Between a cabinet's lower door and its window door runs a fixed strip that carries small instruments. Positions are from the middle of its lower front edge: x to the right, y back, z up; mm.

- Opening: 674 wide between corner posts; the upper door begins at z 137
- Frame rail: top at z 132.5, from y 80 to 120, with M5 threads at x ±100 and ±280, y 100. Lips of the posts leave 634 there
- Instrument pan with gauges and knobs: 148 x 112 outside, fixed behind the strip at (-212, 70), reached from the front
- Two M8 earth sockets at x 304, z 32 and 50
- Door switch on the top face, screwed from below: two M4 at x 172 and 208, y 31; its lead passes at x 190, y 62, in a grommet for a 10 mm hole
- Knobs are turned by hand
- 300 a year

This is a light panel with one good support, the rail behind it. I fold it from 1.5 mm DC01 so that its own top reaches back and rests there. No separate bracket is needed.

The front is 670 x 134 mm and leaves 2 mm to each post. The top runs back 77 mm at full width. From there a ledge 630 mm wide goes on to y 120, passes between the posts' lips and takes four screws. A 20 mm flange stiffens the lower edge against hands on the knobs.

For the instruments I cut a window of 140 x 104 mm. It is 4 mm smaller than the pan on every side, so the pan closes it from behind and can be tacked on. Strips of 18 mm below and 12 mm above the window hold the front together.

All holes are laser-cut flat, before folding. After the pan is welded in, both are powder coated together.

The model, in FreeCAD:

```python
"""Gauge band."""

import FreeCAD as App
import Part
from FreeCAD import Vector

UP = Vector(0, 0, 1)
FRONT = Vector(0, -1, 0)
RIGHT = Vector(1, 0, 0)

SKIN = 1.52
CLEAR = {3: 3.4, 4: 4.5, 5: 5.5, 6: 6.6, 8: 9, 10: 11}
DEPTH = 1300
SEAM = 815
SILL = 950
GAP = 2
DOOR_W, DOOR_FLANGE = 670, 20
FACE_Y = DEPTH / 2
POST_X = DOOR_W / 2 + GAP  # inner edge of the corner posts
POST_LIP = 20
GAUGE_AT = (-212, 886)
GAUGE_WINDOW = (140, 104)
ESD_AT, ESD_THREAD = [(304, 866), (304, 848)], 8
DOOR_SWITCH_X, DOOR_SWITCH_Y, DOOR_SWITCH_HOLES, DOOR_LEAD_Y = 190, 31, 18, 62
SMALL_GROMMET = 10
LIGHT_TUBE = 40
FRAME_Y = 570
BAND_SCREW_X = (-280, -100, 100, 280)


def slab(x, y, z):
    """A box between two values of each coordinate."""
    return Part.makeBox(x[1] - x[0], y[1] - y[0], z[1] - z[0], Vector(x[0], y[0], z[0]))


def span(size, about=0):
    return about - size / 2, about + size / 2


def drill(shape, way, points, d, depth):
    """Holes that start at the points, in the face that looks along way."""
    return shape.cut([Part.makeCylinder(d / 2, depth, Vector(*p), -way) for p in points])


def window(shape, x, z, w, h, r, depth):
    """Rounded cut-out in the front face."""
    block = slab(span(w, x), (0, depth), span(h, z))
    corners = [e for e in block.Edges if abs(e.Length - depth) < 1e-6]
    return shape.cut(block.makeFillet(r, corners))


def bend(sheet, corners, radius):
    """Round the edges that run along x through the (y, z) corners."""
    edges = [
        e for e in sheet.Edges
        if abs(e.Length - DOOR_W) < 1e-6
        and any(abs(e.CenterOfMass.y - y) < 1e-3 and abs(e.CenterOfMass.z - z) < 1e-3 for y, z in corners)
    ]
    return sheet.makeFillet(radius, edges)


BAND_Z = (SEAM + GAP / 2, SILL)
BAND_SCREW_Y = FACE_Y - FRAME_Y + LIGHT_TUBE / 2


def band():
    """The band under an upper door, as a feature; its top carries the door's switch, and the ledge behind that lies on the frame rail."""
    top, reach = BAND_Z[1] - BAND_Z[0], FACE_Y - FRAME_Y
    line = [
        (reach - 3, top), (0, top), (0, 0), (DOOR_FLANGE, 0),
        (DOOR_FLANGE, SKIN), (SKIN, SKIN), (SKIN, top - SKIN), (reach - 3, top - SKIN),
    ]
    section = Part.makePolygon([Vector(-DOOR_W / 2, y, z) for y, z in line + line[:1]])
    sheet = Part.Face(section).extrude(RIGHT * DOOR_W)
    sheet = bend(sheet, [(SKIN, SKIN), (SKIN, top - SKIN)], SKIN)
    sheet = bend(sheet, [(0, 0), (0, top)], 2 * SKIN)

    ledge = slab(span(2 * (POST_X - POST_LIP - 2)), (reach - 3, reach + LIGHT_TUBE), (top - SKIN, top))
    sheet = sheet.fuse(ledge).removeSplitter()

    sheet = drill(sheet, UP, [(x, BAND_SCREW_Y, top) for x in BAND_SCREW_X], CLEAR[6], SKIN)
    switch_x = (DOOR_SWITCH_X - DOOR_SWITCH_HOLES, DOOR_SWITCH_X + DOOR_SWITCH_HOLES)
    sheet = drill(sheet, UP, [(x, DOOR_SWITCH_Y, top) for x in switch_x], CLEAR[4], SKIN)
    return drill(sheet, UP, [(DOOR_SWITCH_X, DOOR_LEAD_Y, top)], SMALL_GROMMET, SKIN)


panel = band()
panel = window(panel, GAUGE_AT[0], GAUGE_AT[1] - BAND_Z[0], *GAUGE_WINDOW, 3, SKIN)
panel = drill(panel, FRONT, [(x, 0, z - BAND_Z[0]) for x, z in ESD_AT], ESD_THREAD + 0.3, SKIN)

result = panel
Part.show(result)
```
